- Seat between a robot's round load plate and each of the four cones that centre a shelf on it; replaced when worn.
- Datum: the plate's axis; its top is z 0. The plate is 8 mm steel, 335 in radius.
- Cone: foot 84 across and 4 high, centred at (254, 138). Its two M6 screws go through into the plate at (273, 119) and (235, 157).
- The other cones mirror this place about both axes.
- The shelf's flat base lands on the cone's foot, and on anything else that stands as high.
- Load: up to 3 kN at one corner when braking.
- Four per robot, 4,000 a year. Indoors, with some scuffing.

Under the cone's foot 3 kN makes only 0.5 MPa, so strength decides nothing. A cheap flat part in 3 mm S235 is enough: laser cut, tumbled to take off the sharp edges, and powder coated.

The outline is a piece of a ring from radius 248 to 332. It is as wide as the cone's foot and ends 3 mm inside the plate's rim. Its corners are rounded to 6.

Two holes pass the cone's screws. Two more, at (160, 240) and (308, 85), hold the pad on either side of the cone; the first is 70 mm in from the pad's end. Low screw heads 4 mm high stand level with the cone's foot there, so the shelf's base finds two more points to rest on, 214 mm apart.

All holes are plain, without countersinks. The pad can be turned over, and one part serves both the left-hand and the right-hand places.

The model, in build123d:

```python
"""Pad."""

import math
from build123d import *

PAD_T, PAD_R0, PAD_R1, PAD_X0, PAD_Y0 = 3, 248, 332, 90, 70
PAD_SCREWS = [(160, 240), (308, 85)]
CONE_AT = (254, 138)
CONE_SCREW_R = 27
CONE_SCREW_ANGLE = 45
CLEAR = {3: 3.4, 4: 4.5, 5: 5.5, 6: 6.6, 8: 9, 10: 11}
Z = Vector(0, 0, 1)
DOWN = (Align.CENTER, Align.CENTER, Align.MAX)


def sin(a):
    return math.sin(math.radians(a))


def cos(a):
    return math.cos(math.radians(a))


def polar(r, angle):
    return r * cos(angle), r * sin(angle)


def circle_of(r, count, start=0):
    return [polar(r, start + 360 * k / count) for k in range(count)]


def level(points, z):
    return [(x, y, z) for x, y in points]


def at(point, out=Z):
    """A place whose z axis points along out."""
    return Plane(origin=point, z_dir=out).location


def bores(points, d, depth, out=Z):
    """Plain holes in the piece that is being built, from each point inward."""
    with Locations(*[at(p, out) for p in points]):
        Cylinder(d / 2, depth, align=DOWN, mode=Mode.SUBTRACT)


CONE_SCREWS = circle_of(CONE_SCREW_R, 2, -CONE_SCREW_ANGLE)
PAD_HOLES = PAD_SCREWS + [(CONE_AT[0] + x, CONE_AT[1] + y) for x, y in CONE_SCREWS]

with BuildPart() as pad:
    with BuildSketch() as outline:
        Circle(PAD_R1)
        Circle(PAD_R0, mode=Mode.SUBTRACT)
        with Locations((PAD_X0, PAD_Y0)):
            Rectangle(PAD_R1, PAD_R1, align=Align.MIN, mode=Mode.INTERSECT)
        fillet(outline.vertices(), 6)
    extrude(amount=PAD_T)
    bores(level(PAD_HOLES, PAD_T), CLEAR[6], PAD_T)

result = pad.part
```
